A panel-mounted gas flow controller has an upright circuit board in a two-piece case. This is the removable upper piece; the lower housing keeps the cable connector. Heights are from the panel, x from the block's middle toward the inlet, y from its centreline.

- Seam: level at 107.3 mm height up to x = -5, then down at 58 degrees to 44.7 mm, then level to the inlet end.
- Housing rim: 47.5 x 25.6 mm in plan, centred at x = 14.25. It stands 0.7 mm past the seam, 2.7 mm at the high end.
- Fixing point: a housing post at the inlet end has a 1.7 mm pilot hole along x, at y = 0, height 49.8 mm.
- Board: 1.6 mm thick, centred on y = 7.05, top edge at 110.7 mm. Steady it near x = 26.
- Trimmers: reached from the inlet end with the cover on, at y = 2.8, heights 85.2, 93.7 and 102.2 mm.
- Limits: 32 mm wide, 130 mm high.
- Indoors, -10 to 70 °C, no gas pressure; 3,000 a year.

Nothing here carries pressure, and the shape is a thin box with a sloping mouth. Milling it would spend machine time on every unit, so I mould it in PC-ABS, which stays rigid at 70 °C, and nickel-plate it.

Walls are 1.8 mm thick, and the box widens toward the seam by 0.5 degrees a side, so the part leaves the mould. The top is at 114.8 mm, with its inner face 2.3 mm above the board.

Round the seam an outer band, 27.6 mm wide, laps over the housing rim with 0.2 mm play a side. This locates the cover and hides the joint. The lap is 0.7 mm on the slope and 2.7 mm at the high end.

A rib under the roof has a 2.1 mm notch that takes 1.5 mm of the board's edge, with 0.25 mm play on each face. The rib is 1.3 mm thick, thinner than the wall, to limit sink marks.

A 2.4 mm hole for one screw and three 3.5 mm trimmer holes all go through the inlet end, so one slide can form them. Four shallow round marks sit at the top's corners.

CAD program (CadQuery, mm):

```python
"""Cover."""

from math import radians, sin, tan
import cadquery as cq

BLOCK_L = 76.3
BLOCK_H = 28.6
EDGE = 0.3
TOP_Z, BOX_X, BOX_L, BOX_W, BOX_R, DRAFT = 114.8, 14.5, 46.5, 24, 0.6, 0.5
WALL, ROOT_R = 1.8, 0.45
SEAM_X, SEAM_HIGH, SEAM_LOW, SEAM_ANGLE = -5, 107.3, 44.7, 58
RIM_X = 14.25
RIM_L = 47.5
RIM_W = 25.6
RIM_DRAFT = 0.6
BAND_T, BAND_H, BAND_TOP = 1, 1.7, 112
LAP, LAP_TOP, LAP_PLAY = 0.7, 110, 0.2
MARK_D, MARK_DEEP, MARK_INSET = 3.4, 0.2, 2.2
POST_L = 8.4
LOCK_Z = 49.8
LOCK_CLEAR = 2.4
RIB_X, RIB_T, RIB_Y, RIB_GRIP, RIB_PLAY = 26, 1.3, 4.4, 1.5, 0.25
TRIMMERS, TRIM_Y, TRIM_D = (10.5, 2, -6.5), 2.8, 3.5  # zero, span and linearity, up from the connector's middle
DSUB_Z = 91.4
FLANGE_W = 12.5
BOARD_UP = 19
BOARD_T = 1.6
WALL_X = BOX_X - BOX_L / 2 + WALL - (DSUB_Z - BLOCK_H) * tan(radians(DRAFT))


def under_seam(offset, top):
    """All that lies under the diagonal seam moved by an offset, up to the height top."""
    slope, low = radians(SEAM_ANGLE), SEAM_LOW + offset
    knees = [(SEAM_X + (SEAM_HIGH - z) / tan(slope) + offset / sin(slope), z) for z in (low, top)]
    return (
        cq.Workplane("XZ")
        .polyline([(-BLOCK_L, 0), (BLOCK_L, 0), (BLOCK_L, low), *knees, (-BLOCK_L, top)])
        .close()
        .extrude(BLOCK_L, both=True)
    )


def flared(closed, mouth, inset=0):
    """The drafted box from its closed end to its mouth; inset by the wall, the room inside."""
    way = 1 if mouth > closed else -1
    start = closed + way * inset
    near, far = [2 * (abs(z - closed) * tan(radians(DRAFT)) - inset) for z in (start, mouth)]
    body = (
        cq.Workplane("XY", origin=(BOX_X, 0, start))
        .rect(BOX_L + near, BOX_W + near)
        .workplane(offset=mouth - start)
        .rect(BOX_L + far, BOX_W + far)
        .loft(ruled=True)
        .edges("<<Z[1]")
        .fillet(BOX_R)
    )
    if inset:
        body = body.faces("<Z" if way > 0 else ">Z").edges().fillet(ROOT_R)
    return body


def rim(grow, lean):
    """The outline on which housing and cover meet, drafted about the seam: it widens upward (lean 1) or downward (-1)."""
    draft = lean * tan(radians(RIM_DRAFT))
    outlines = []
    for z in (BLOCK_H, TOP_Z):
        corners = []
        for end, level in ((1, SEAM_LOW), (-1, SEAM_HIGH)):
            x = RIM_X + end * (RIM_L / 2 + grow + (z - level) * draft)
            y = RIM_W / 2 + grow + (z - SEAM_HIGH + (x - SEAM_X) * tan(radians(SEAM_ANGLE))) * draft
            corners += [cq.Vector(x, -end * y, z), cq.Vector(x, end * y, z)]
        outlines.append(cq.Wire.makePolygon(corners, close=True))
    return cq.Workplane(obj=cq.Solid.makeLoft(outlines, True)).edges("<<Z[1]").fillet(BOX_R)


def rebate():
    """The room in the cover's band that takes the housing's rim."""
    return rim(LAP_PLAY, -1).intersect(under_seam(LAP, LAP_TOP))


def board_rib(root, edge):
    """A rib from floor or roof, notched for the board's edge."""
    way = 1 if edge > root else -1
    back = BOX_W / 2 - WALL / 2
    height = edge - root + way * RIB_GRIP
    narrow = 2 * abs(height) * tan(radians(DRAFT))
    notch = cq.Workplane("XY", origin=(RIB_X, (FLANGE_W + BOARD_T) / 2, edge + way * RIB_GRIP)).box(
        2 * RIB_T, BOARD_T + 2 * RIB_PLAY, 2 * (RIB_GRIP + RIB_PLAY)
    )
    return (
        cq.Workplane("XY", origin=(RIB_X, (RIB_Y + back) / 2, root))
        .rect(RIB_T, back - RIB_Y)
        .workplane(offset=height)
        .rect(RIB_T - narrow, back - RIB_Y - narrow)
        .loft(ruled=True)
        .cut(notch)
    )


def board_z(y):
    """Height of the board's edge at the ribs."""
    return DSUB_Z + y + (RIB_X - WALL_X) * tan(radians(DRAFT))


def lock_hole(d, reach):
    """For the cover screw, at the inlet end."""
    return (
        cq.Workplane("YZ", origin=(BOX_X + BOX_L / 2 - WALL - POST_L, 0, LOCK_Z))
        .circle(d / 2)
        .extrude(reach)
    )


def cover_holes(reach):
    """For the cover screw, and for a driver to reach the trimmers."""
    trimmer_holes = (
        cq.Workplane("YZ", origin=(BOX_X + BOX_L / 2 - 2 * WALL, 0, 0))
        .pushPoints([(TRIM_Y, board_z(y)) for y in TRIMMERS])
        .circle(TRIM_D / 2)
        .extrude(reach)
    )
    return lock_hole(LOCK_CLEAR, reach).union(trimmer_holes)


marks = (
    cq.Workplane("XY", origin=(BOX_X, 0, TOP_Z))
    .rarray(BOX_L - 2 * MARK_INSET, BOX_W - 2 * MARK_INSET, 2, 2)
    .circle(MARK_D / 2)
    .extrude(MARK_DEEP, both=True)
)

result = (
    rim(BAND_T, -1)
    .intersect(under_seam(BAND_H, BAND_TOP))
    .union(flared(TOP_Z, BLOCK_H))
    .faces(">Z")
    .edges()
    .fillet(EDGE)
    .cut(under_seam(0, SEAM_HIGH))
    .cut(flared(TOP_Z, BLOCK_H, WALL))
    .cut(rebate())
    .union(board_rib(TOP_Z - WALL, board_z(BOARD_UP)))
    .cut(cover_holes(2 * POST_L))
    .cut(marks)
)
```
